We need the rotor shaft of a camera motor: 2,400 rpm, both directions, 0.35 mN m at most.

Along the axis, from the outer face of the rear bearing:
- 0 to 0.7 mm: acetal bearing, bore 0.84 mm.
- 0.85 to 4.15 mm: ring magnet, bore 0.85 mm, glued on. A PTFE washer with a 0.78 mm bore grips the shaft at each end of it.
- 4.3 to 5.6 mm: oil-filled bronze bush, bore 0.84 mm.
- 5.75 to 6.3 mm: brass pinion, bore 0.800 to 0.806 mm, driven by friction alone. Its teeth push sideways with 0.28 N.

The pinion goes on last, with the shaft backed from the rear. Its punch needs the shaft's front end as a stop, in front of the pinion. The rotor floats 0.075 mm each way. Nothing may pass 6.7 mm in front or 0.9 mm behind. 1,000,000 a year.

All five neighbours accept nearly the same diameter, so the shaft is one plain cylinder without steps or flats. That lets it be ground centreless. It is cut from 420 stainless wire and pointed at both ends in one blow, then hardened to 52 HRC for the two bearings.

The pinion sets the size. Ground to 0.810 mm, +0.004/0, the shaft is at least 0.004 mm larger than the largest bore and at most 0.014 mm larger than the smallest. It runs with 0.03 mm in the bearings and leaves 0.04 mm for glue in the magnet.

Strength is no issue: 0.28 N about 1 mm from the middle of the bush gives 0.28 / 0.052 mm³ = 5 MPa.

The length is 6.6 mm. It shows 0.15 mm behind the rear bearing, where an anvil can reach it, and 0.15 mm in front of the pinion as the punch's stop. Chamfers of 0.08 mm lead it into the press fit.

The part in build123d (millimetres):

```python
"""Shaft. Its rear end lies on z = 0, 0.15 mm behind the outer face of the rear bearing; the pinion's end is up."""

from build123d import *

PINION_BORE, PINION_PRESS = 0.8, 0.01  # the least that a reamed bore holds; the brass under the teeth stays elastic
SHAFT_D, SHAFT_L, SHAFT_CHAMFER = PINION_BORE + PINION_PRESS, 6.6, 0.08
ON_BASE = (Align.CENTER, Align.CENTER, Align.MIN)

with BuildPart() as shaft:
    Cylinder(SHAFT_D / 2, SHAFT_L, align=ON_BASE)
    chamfer(edges().filter_by(GeomType.CIRCLE), SHAFT_CHAMFER)

result = shaft.part
```
